This servo wheel is driven at 4:1 and passes 0.20 N m at stall to a pinion high above it, at up to 1,500 rpm in grease. Heights are from its underside: the driving pinion (12 teeth, 0.3 mm normal module, 20° pressure angle, 20° left-hand helix, shift 0.4) lies 9.58 mm away and spans z -0.45 to 1.8 mm; the driven pinion's spigot is 3.212 mm across, 2.1 mm long, and hangs from a shoulder at z 6.55. A fixed hood 6.4 mm across stands on the wheel's axis up to z 4.0, with a 4.5 mm flange on it up to z 4.4. Another wheel passes over the axis region at z 6.85, and a gear of 3.43 mm radius turns 9.58 mm away from z 2.05 up. The shop grinds hardened bores from 3 mm; it will make 2,000 a year.

The teeth lie low and the spigot lies above a fixed hood, so the wheel gets a tall hollow hub that drops over the hood like a cap. It is 6.55 mm high, and 0.3 mm short of the wheel above.

The hollow is 7 mm across and clears the hood by 0.3 mm all round. An 8.6 mm outside leaves a 0.8 mm wall and stays well clear of the gear beside it. The closed top is 2.1 mm thick, the full length of the spigot.

There are 48 teeth, right-handed at 20°, with a shift of -0.4 that cancels the pinion's. The tooth force is only 0.20/0.00766 = 26 N, so a 1.5 mm face is enough. I turn it from both sides in 16MnCr5, then hob and case-harden it. Its 3.2 mm bore is large enough to grind afterwards, for a 0.012 mm press on the spigot.

The part in build123d (millimetres):

```python
"""Wheel 2."""

import math
from collections import namedtuple
from build123d import *

UP = (Align.CENTER, Align.CENTER, Align.MIN)
LEAD_IN = 0.3
SEAM = 0.15
Gear = namedtuple("Gear", "module teeth shift helix face backlash topping", defaults=[0])
MIDDLE_HELIX = 20
PRESSURE_ANGLE = 20
FAST_BACKLASH = 0.02
WHEEL_2 = Gear(0.3, 48, -0.4, MIDDLE_HELIX, 1.5, FAST_BACKLASH)
BORE_2 = 3.2
HUB_D, HUB_H, HUB_ROOM_D, HUB_TOP = 8.6, 6.55, 7, 2.1  # the tall hollow hub of wheel 2


def pitch_radius(gear):
    return gear.module * gear.teeth / 2 / math.cos(math.radians(gear.helix))


def tip_radius(gear):
    return pitch_radius(gear) + gear.module * (1 + gear.shift - gear.topping)


def root_radius(gear):
    return pitch_radius(gear) + gear.module * (gear.shift - 1.25)


def twist(gear):
    """Degrees that the teeth wind in a millimetre of height."""
    return math.degrees(math.tan(math.radians(gear.helix)) / pitch_radius(gear))


def helical_teeth(gear, z=0):
    """An involute gear that stands on z, with a tooth on +X in its lower face."""
    radius, tip, root = pitch_radius(gear), tip_radius(gear), root_radius(gear)
    angle = math.atan(math.tan(math.radians(PRESSURE_ANGLE)) / math.cos(math.radians(gear.helix)))
    base = radius * math.cos(angle)
    thickness = math.pi * radius / gear.teeth + 2 * gear.shift * gear.module * math.tan(angle) - gear.backlash
    foot = max(base, root)

    def flank(r, tooth, side):
        roll = math.acos(min(base / r, 1))
        half = thickness / (2 * radius) + math.tan(angle) - angle - math.tan(roll) + roll
        return Vector(r, 0).rotate(Axis.Z, 360 * tooth / gear.teeth + side * math.degrees(half))

    with BuildSketch(Plane.XY.offset(z)) as section:
        with BuildLine():
            for tooth in range(gear.teeth):
                for side in (-1, 1):
                    ThreePointArc(*[flank(r, tooth, side) for r in (foot, (foot + tip) / 2, tip)])
                    if foot > root:
                        Line(flank(root, tooth, side), flank(foot, tooth, side))
                Line(flank(tip, tooth, -1), flank(tip, tooth, 1))
                Line(flank(root, tooth, 1), flank(root, tooth + 1, -1))
        make_face()
    return Solid.extrude_linear_with_rotation(section.sketch.face(), (0, 0, z), (0, 0, gear.face), twist(gear) * gear.face)


def round_edges(part, d, z, x=0):
    """The circular edges of diameter d at height z about the axis at x."""
    return [e for e in part.edges().filter_by(GeomType.CIRCLE) if abs(2 * e.radius - d) < 1e-4 and (e.arc_center - Vector(x, 0, z)).length < 1e-4]


with BuildPart() as wheel:
    add(helical_teeth(WHEEL_2))
    Cylinder(HUB_D / 2, HUB_H, align=UP)
    chamfer(round_edges(wheel, HUB_D, HUB_H), LEAD_IN)
    Cylinder(HUB_ROOM_D / 2, HUB_H - HUB_TOP, align=UP, mode=Mode.SUBTRACT)
    Hole(BORE_2 / 2, HUB_H)
    chamfer(round_edges(wheel, BORE_2, HUB_H), SEAM)

result = wheel.part
```
